A motor and worm reducer must slide on a cabinet floor to tension a chain. This part lies between reducer and floor. The datum is the middle of the reducer's four feet; the chain pulls to the rear and down.
- Feet for M8 bolts, 80 mm apart fore and aft and 70 across. The bolts also pass through slots in the floor and clamp everything.
- The part moves from 10 mm forward to 3 mm rearward. It must cover the slots throughout: they reach 54.5 mm ahead, 47.5 behind and 39.5 to each side.
- Two M8 screws push it forward from behind, 35 mm above the floor, 7 mm inboard and 73 mm outboard of the datum.
- Peak rearward pull: 1.27 kN, 78 mm inboard of the datum.
- Free floor: 73 mm ahead, 102 behind, 57 inboard.
- 100 a year.

The screws push well above the floor, so a flat plate needs an upright for them. I fold one from the same piece: 6 mm S235, laser-cut, with a lip along its rear edge. A single bend replaces a welded block.

The lip is 41 mm high, so the screws at 35 mm bear fully on it. The chain pulls inboard of both screws, so if the clamping bolts slipped, the inner screw would take the whole pull: 1,270 × 32 mm = 41 N·m at the bend. Over about 50 mm of 6 mm plate that is 135 MPa, below yield.

The floor part is 160 × 132 mm. It reaches 62 mm ahead of the feet's middle, so even 3 mm to the rear it still covers the slots, and 10 mm forward it stays inside the free floor. To the outboard side it runs on to 81 mm, to put the lip in front of the second screw.

Four 9 mm round holes take the feet; the slots in the floor do the adjusting.

The model, in build123d:

```python
"""Far drive base."""

import math
from functools import cache
from build123d import *

BOTH = (-1, 1)
CLEAR = {3: 3.4, 4: 4.5, 5: 5.5, 6: 6.6, 8: 9, 10: 11, 12: 13, 16: 17.5}  # clearance holes, ISO 273
DECK_Z = 370
SPROCKET_X = 410
SPROCKET_Z = 220
CHAIN_PITCH = 12.7
CHAIN_LINKS = 56
PINION_TEETH = 17
CHAIN_WHEEL_TEETH = 19
CHAIN_CENTRES = (CHAIN_LINKS - (PINION_TEETH + CHAIN_WHEEL_TEETH) / 2) / 2 * CHAIN_PITCH
GEAR_FOOT = 60
GEAR_FEET = (80, 70)
GEAR_V = -33  # the middle of the feet in y, before mirroring
BASE_T, BASE_X, BASE_V, BASE_LIP_H = 6, (240, 400), (-84, 48), 41
OUTPUT_Z = DECK_Z + BASE_T + GEAR_FOOT
OUTPUT_X = SPROCKET_X - math.sqrt(CHAIN_CENTRES**2 - (OUTPUT_Z - SPROCKET_Z) ** 2)
FEET = [(OUTPUT_X + i * GEAR_FEET[0] / 2, GEAR_V + j * GEAR_FEET[1] / 2) for i in BOTH for j in BOTH]


def outline(corners):
    """A polygon; a third number rounds that corner."""
    turn = sum(a[0] * b[1] - b[0] * a[1] for a, b in zip(corners, corners[1:] + corners[:1]))
    with BuildSketch() as sketch:
        Polygon(*[c[:2] for c in (corners if turn > 0 else corners[::-1])], align=None)
        for x, y, radius in (c for c in corners if len(c) == 3):
            fillet(sketch.vertices().sort_by_distance((x, y, 0))[0], radius)
    return sketch.sketch


def ell(foot, leg, thickness, bend):
    """An L section with its heel at the origin."""
    return outline([(0, 0, bend + thickness), (foot, 0), (foot, thickness), (thickness, thickness, bend), (thickness, leg), (0, leg)])


def mirrored(piece):
    with BuildPart() as other:
        add(mirror(piece, Plane.XZ, mode=Mode.PRIVATE))
    return other.part


@cache
def make_near_drive_base():
    """Its heel is at the origin, x runs forward and y outboard; the middle of the feet is at x = 97.6, y = -33. The two M8 screws push on the lip.

    Bolted steel on steel, it covers the slots in the floor but doesn't seal them; what seeps under it stays on the floor, and drains by a notch at the foot of the cabinet's rear wall.
    """
    with BuildPart() as base:
        with BuildSketch(Plane.XZ.offset(-BASE_V[1])):
            add(ell(BASE_X[1] - BASE_X[0], BASE_LIP_H, BASE_T, 8))
        extrude(amount=BASE_V[1] - BASE_V[0])
        with Locations([(BASE_X[1] - x, v, BASE_T) for x, v in FEET]):
            Hole(CLEAR[8] / 2)
    return base.part


@cache
def make_far_drive_base():
    """The mirror image: y runs inboard, and the middle of the feet is at x = 97.6, y = 33."""
    return mirrored(make_near_drive_base())


result = make_far_drive_base()
```
